Scrubbing algae off tile and liner is this part's job, on a roller that turns at about 80 rpm under a pool robot. The roller's core is a 75 mm tube, 134.5 mm long, with a 2 mm thick end disc of the same diameter on each end. Its axis runs 56.4 mm above the pool's floor, and the housing round it has a radius of 61 mm. At a pool wall, the robot's tracks touch 54.3 mm ahead of the axis, and the scrubbing surface should get there first. Drive torque is 0.4 N m. Chlorine and salt are always present; 40,000 are needed a year.

The surface has to bend over floor and wall but stay clear of the housing, which leaves a radius between 56.4 and 61 mm. I mould the fins to 57.4 mm; stretched on the tube they reach about 58.2. The floor then bends them by 1.8 mm, and they lead the tracks by nearly 4 mm at a wall.

Twenty straight fins run the full 138.5 mm, 2.2 mm thick at the root and 1.2 at the tip. Being straight, they let the sleeve draw out of its mould lengthwise. EPDM stands chlorine.

The bore is 1.6 mm smaller than the tube. I expect that 2% stretch to carry the drive torque without glue, which a test must confirm. A shallow recess at each end clears the end disc.

The part in build123d (millimetres):

```python
"""Brush sleeve."""

import math
from build123d import *

DRAFT = 0.6
BRUSH_R = 57.4
FINS = 20
BRUSH_X = (2.5, 141)
TUBE_D = 75
PLUG_FLANGE = 2
SLEEVE_STRETCH = 0.8
TUBE_L = BRUSH_X[1] - BRUSH_X[0] - 2 * PLUG_FLANGE
ADD = Mode.ADD
CUT = Mode.SUBTRACT


def tan(degrees):
    return math.tan(math.radians(degrees))


def cone(d, z0, z1, draft=DRAFT):
    """A round body, d across at z0, that narrows toward z1."""
    start = Plane((0, 0, z0), x_dir=(1, 0, 0), z_dir=(0, 0, z1 - z0))
    length = abs(z1 - z0)
    return Solid.make_cone(d / 2, d / 2 - length * tan(draft), length, start) if draft else Solid.make_cylinder(d / 2, length, start)


def peg(d, z0, z1, mode=ADD, draft=DRAFT):
    add(cone(d, z0, z1, draft), mode=mode)


def hole(d, z0, z1):
    peg(d, z0, z1, CUT, 0)


r = TUBE_D / 2
with BuildPart() as sleeve:
    with BuildSketch():
        Circle(r + 1.6)
        with PolarLocations(0, FINS, 180 / FINS):
            Polygon((r, -1.1), (BRUSH_R, -0.6), (BRUSH_R, 0.6), (r, 1.1), align=None)
        Circle(r - SLEEVE_STRETCH, mode=CUT)
    extrude(amount=BRUSH_X[1] - BRUSH_X[0])
    hole(TUBE_D + 0.6, 0, PLUG_FLANGE)
    hole(TUBE_D + 0.6, PLUG_FLANGE + TUBE_L, 2 * PLUG_FLANGE + TUBE_L)

result = sleeve.part
```
